Robots of this type charge at a dock whose sprung plungers press on two metal contacts. Design the contact; 300 are needed a year.

It sits in a pocket of a nylon block, 44.6 wide and 16.5 high, with its floor 8.7 behind the block's face. The contact's own face should stand 4 proud. Datum is the pocket's middle. At 12 mm to one side, the block has a 4.5 hole through its 5.3 mm back wall. At 12 mm to the other side the back is open, so that the cable's M4 ring terminal can lie straight on the metal.

It carries about 10 A, and the plungers strike and rub it several times a day in dry indoor air. The pair sits left and right with the holes mirrored, and stores should hold only one type.

It has to conduct, wear slowly and take threads, and free-cutting brass C360 does all three. Flat bar of 15.875 x 12.7 is a stock size: it fits the 16.5 pocket with 0.3 above and below, and 12.7 is just the 8.7 of the pocket plus 4 proud. So the part is a 44 mm length sawn from bar.

Nothing may break the face that the plungers rub, so both threads come from behind. They are M4, 7.5 deep, with core holes that end about 3 mm short of the face. One takes the screw that holds the strip. The other clamps the terminal on the metal itself, so no current passes through a nylon joint.

The holes lie 12 each side of the middle, so one piece turned round serves left and right. Nickel plating keeps the contact face from tarnishing.

The model, in build123d:

```python
"""Charging strip. Tapped from behind: one screw holds it, the other clamps the terminal."""

from build123d import *

PITCH = {2.5: 0.45, 3: 0.5, 4: 0.7, 5: 0.8, 6: 1, 8: 1.25}
DOWN = (0, 0, -1)
LOW = (Align.CENTER, Align.CENTER, Align.MIN)
SIDES = (1, -1)
CONTACT = (44, 15.875, 12.7)
CONTACT_HOLES = 24


def on(at, way, x_way=None):
    """A place whose z axis points along way."""
    return Plane(origin=at, x_dir=x_way, z_dir=way).location


def pair_of(pitch, at=(0, 0)):
    return [(at[0] + s * pitch / 2, at[1]) for s in SIDES]


def raised(points, z):
    return [(x, y, z) for x, y in points]


def core_of(d):
    return round(d - PITCH[d], 1)


def tapped(d, depth):
    """A blind thread with its deeper core hole."""
    Hole(d / 2, depth)
    Hole(core_of(d) / 2, depth + 3 * PITCH[d])


with BuildPart() as strip:
    Box(*CONTACT, align=LOW)
    with Locations(*[on(p, DOWN) for p in raised(pair_of(CONTACT_HOLES), 0)]):
        tapped(4, 7.5)

result = strip.part
```
